The outer end of a pallet changer rests on a single hollow leg, and this part is its load-bearing half. Datum is the axis of the levelling foot, at floor level. The leg stands on a sole plate, 156 mm along the machine and 146 mm across, whose top is 125 mm up; the foot's M24 stem rises through it to 180 mm. It carries the tray's underside at 480 mm, and the tray ends 15 mm outward of the axis. Two other plates close the leg's rear, with their outer face 70 mm behind the axis, and its outer side, which runs 75 mm out up to 250 mm height and slopes to 10 mm out at 350 mm. The rear plate is 6 mm thick and covers the inner wall's edge; the outer plate fits between the front wall and the rear plate. The load is 10 kN downward. 120 a year, in a wet workshop.

The leg has to be hollow for the foot's stem, and two other plates close it. So this half is an angle: one sheet, one bend, giving the inner and the front wall. It is 6 mm S235, laser cut, bent and painted after welding.

The walls stand 75 and 70 mm from the foot's axis. That leaves the sole 3 mm proud on both sides as a ledge for the weld.

The foot reaches further out than the tray does. The front wall is therefore 150 mm wide at the bottom and follows the given slope to 85 mm at the top, where it ends 5 mm inside the tray's edge and can be welded all along.

At that narrow top the angle alone has about 1280 mm², so 10 kN gives 8 N/mm² if it is spread evenly. It isn't: the foot pushes 56 mm further out and 27 mm further back than the angle's centroid. With that bending the front wall's outer edge sees about 70 N/mm², still under a third of the 235 N/mm² at which S235 yields, and the two other plates relieve it. Strength doesn't set the 6 mm; it gives a stiff wall and an easy weld to the thick sole.

The model, in FreeCAD:

```python
"""End leg. The foot's axis stands at x = 2790, y = 790, and the floor is z = 0; x points outward, y to the rear."""

import math
import FreeCAD as App
import Part
from FreeCAD import Vector

SPINDLE_Y = 790
TRAY_X = (1693, 2805)
TRAY_Z = 480
END_LEG_X = (2715, 2865)
SOLE_Z = (105, 125)
UP = Vector(0, 0, 1)

END_LEG_FACE = [(END_LEG_X[1], SOLE_Z[1]), (END_LEG_X[1], 250), (TRAY_X[1] - 5, 350), (TRAY_X[1] - 5, TRAY_Z)]

left, right = END_LEG_X
front, rear = SPINDLE_Y - 70, SPINDLE_Y + 70
bottom = SOLE_Z[1]
t = 6

# Sheet bent to an angle; the inside radius is one thickness
bend = Vector(left + 2 * t, front + 2 * t, bottom)
outer = Part.Arc(Part.Circle(bend, UP, 2 * t), math.pi, 1.5 * math.pi).toShape()
inner = Part.Arc(Part.Circle(bend, UP, t), math.pi, 1.5 * math.pi).toShape()
profile = Part.Wire([
    Part.makeLine(Vector(left, rear - 6, bottom), Vector(left, bend.y, bottom)),
    outer,
    Part.makeLine(Vector(bend.x, front, bottom), Vector(right, front, bottom)),
    Part.makeLine(Vector(right, front, bottom), Vector(right, front + t, bottom)),
    Part.makeLine(Vector(right, front + t, bottom), Vector(bend.x, front + t, bottom)),
    inner,
    Part.makeLine(Vector(left + t, bend.y, bottom), Vector(left + t, rear - 6, bottom)),
    Part.makeLine(Vector(left + t, rear - 6, bottom), Vector(left, rear - 6, bottom)),
])
leg = Part.Face(profile).extrude(UP * (TRAY_Z - bottom))

corners = [Vector(x, front, z) for x, z in [*END_LEG_FACE[1:], (right, TRAY_Z)]]
waste = Part.Face(Part.makePolygon(corners + corners[:1])).extrude(Vector(0, rear - front, 0))
leg = leg.cut(waste)

result = leg
Part.show(result)
```
